- Floor of a driver's cab hung high on a container carrier; the driver looks down through it at the load. It continues outside behind the cab as a shelf.
- Datum: seat axis; x forward, y left. Cab walls stand at y = ±700, from x = -705 to 705. The shelf must reach x = -1,130.
- Cross bearers below, 80 mm wide, at x = -1,020, -130, 130, 670.
- Two walk-on glass panes, 480 × 1,250 mm, at x = ±410.
- M10 bolts: seat base (±125, -510) and (±125, 250); compressor of 45 kg (-1,005, -530±150); lamp below (0, -400±120).
- Bought grommets: Ø50 at (0, 0), (-790, -600), (-560, -660); Ø80 air outlet at (0, 520).
- Seat and driver: 230 kg.
- 40 a year.

More than half of the floor inside the cab is window, so what remains has to be stiff and flat. I cut one 12 mm S235 plate by laser, 1,845 × 1,400 mm, for cab and shelf together; a joint at the rear wall would let water in.

The windows are 430 × 1,200 mm with 40 mm corners. Each pane therefore rests on a 25 mm ledge all round and is glued there. Between the windows a strip 390 mm wide is left for the seat. Its bolts stand over the bearers at ±130 mm, so the driver's weight goes straight into them.

All bolt holes are tapped M10. The plate is thick enough for the 10 mm of thread that the bolts reach, and they end short of the bearers. The front edge runs to x = 715, 10 mm past the wall, as a seat for its weld.

The model, in CadQuery:

```python
"""Cab floor."""

import cadquery as cq


def grid(xs, ys):
    return [(x, y) for x in xs for y in ys]


def pair(v, about=0):
    return (about - v, about + v)


GROMMET_D = 80
GUARD_GROMMET_D = 50
FLOODLIGHT_L = 200
CAB_W = 1400
CAB_FLOOR_T = 12
CAB_SILL = (705, 7790)
CAB_SHELF = -1130
AIRCON_L, AIRCON_AT = 260, (-1005, -530)  # at the outer corner, beside the driver's view into the portal
FLOOR_WINDOWS = pair(410)
FLOOR_WINDOW = (430, 1200)
SEAT_BOLTS = grid(pair(125), (-510, 250))
CAB_LAMP_Y = -400
AIR_OUTLET_AT = (0, 520)
AIR_HOSE_HOLES = [(-790, -600), (-560, -660)]


def make_cab_floor():
    tapped = (
        SEAT_BOLTS
        + grid([AIRCON_AT[0]], pair(AIRCON_L / 2 + 20, AIRCON_AT[1]))
        + grid([0], pair(FLOODLIGHT_L / 2 + 20, CAB_LAMP_Y))
    )
    windows = (
        cq.Workplane("XY")
        .pushPoints([(x, 0) for x in FLOOR_WINDOWS])
        .box(*FLOOR_WINDOW, CAB_FLOOR_T)
        .edges("|Z")
        .fillet(40)
    )
    return (
        cq.Workplane("XY", origin=(CAB_SHELF, 0, 0))
        .box(CAB_SILL[0] + 10 - CAB_SHELF, CAB_W, CAB_FLOOR_T, centered=(False, True, True))
        .cut(windows)
        .faces(">Z")
        .workplane(origin=(0, 0, 0))
        .pushPoints(tapped)
        .hole(10)
        .pushPoints([(0, 0)] + AIR_HOSE_HOLES)
        .hole(GUARD_GROMMET_D)
        .pushPoints([AIR_OUTLET_AT])
        .hole(GROMMET_D)
    )


result = make_cab_floor()
```
